A robot finger of hard nylon needs a grippy patch on its first segment, where a held bar or bottle lies against it.

- Seat: a flat across the segment, 15.2 mm long and about 15.5 mm wide between its rounded edges. It is sunk 0.8 mm below the segment's surface.
- The patch must stand at least 1.5 mm above that surface, so that objects touch it before the nylon.
- It shares a 1 kg load with two other digits and the palm.
- It mustn't peel at its corners.
- Indoor use, with 120 pieces wanted a year.

The seat is flat and the patch has one thickness, so sheet does the job and no mould is needed. I cut it from 3 mm NBR by laser. Sunk 0.8 mm, it stands 2.2 mm proud of the nylon.

It measures 14 x 15 mm. Along the finger that fills the seat to within 0.1 mm at each end, so against a pull lengthwise the seat's shoulders back up the adhesive. Across, it stays 0.75 mm inside the flat on each side, so no edge hangs over the rounded flank. The seat has no shoulders on those sides, so the weight of an upright bottle pulls on the adhesive alone. Even if one patch carried the whole 1 kg, that is 10 N on 210 mm², or 0.05 N/mm², which is little for bonded rubber.

The corners have a 1 mm radius, since a sharp corner is where peeling starts. A shallow groove, 0.6 mm wide and 0.3 deep, runs lengthwise down the middle; the same laser engraves it before cutting the outline.

CAD program (build123d, mm):

```python
"""Near pad."""

from build123d import *

PAD_T = 3
NEAR_PAD = (23.5, 14, 15)
PAD_GROOVE = (0.6, 0.3)
DOWNWARD = (Align.CENTER, Align.CENTER, Align.MAX)


def make_pad(width, length):
    with BuildPart() as pad:
        with BuildSketch():
            RectangleRounded(width, length, 1)
        extrude(amount=PAD_T)
    return pad.part


blank = make_pad(*NEAR_PAD[1:])
with BuildPart() as pad:
    add(blank)
    with Locations((0, 0, PAD_T)):
        Box(PAD_GROOVE[0], NEAR_PAD[2], PAD_GROOVE[1], align=DOWNWARD, mode=Mode.SUBTRACT)

result = pad.part
```
